A roller chain in a closed, greased case stretches as it wears, and a pad must take up the slack from outside.
- Chain: ISO 606 60-1, 32 links, 22.6 mm over its plates, at 0.46 m/s.
- The pad presses on the plates' backs, on the slack run, which carries no drive load. It sits 58.5 mm from the nearer sprocket's centre.
- It must follow 1 % of wear, which means about 22 mm of travel toward the other run.
- Room when new: 11.6 mm between the chain's back and the case roof, 32 mm between the case's side walls.
- An M10 adjusting screw comes through the roof and turns as it is set. The pad must not drop off it.
- 40 a year.

The plates' edges are steel and slide along the pad all day, so the pad should be the softer, slippery partner. I turn it from phosphor bronze, which runs well in grease.

The screw turns as it is adjusted, so a round pad is right: it works at any angle. At 30 mm across it covers the 22.6 mm chain and clears each side wall by 1 mm. It is 11 thick, which just fits under the roof with a new chain.

The running face is flat over 22 mm. From there the edge falls away 1.5 mm over the last 4 mm of radius, so that links slide on without catching. In the back is a socket 10.2 across and 6 deep for the screw's tip. Retaining compound in it keeps the pad on the screw, and 5 mm of bronze remains below for wear.

CAD program (CadQuery, mm):

```python
"""Chain shoe."""

import cadquery as cq

LEAD = 0.5  # chamfer round the back's edge
SHOE_D = 30
SHOE_T = 11
SHOE_SOCKET = (10.2, 6)

SHOE_PROFILE = [(SHOE_D / 2 - 4, 0), (SHOE_D / 2, 1.5), (SHOE_D / 2, SHOE_T - LEAD), (SHOE_D / 2 - LEAD, SHOE_T)]

shoe = (
    cq.Workplane("XZ")
    .polyline([(0, 0), *SHOE_PROFILE, (0, SHOE_T)])
    .close()
    .revolve(360, (0, 0, 0), (0, 1, 0))
    .faces(">Z")
    .workplane(origin=(0, 0, SHOE_T))
    .hole(*SHOE_SOCKET)  # the screw's tip sits in here
)

result = shoe
```
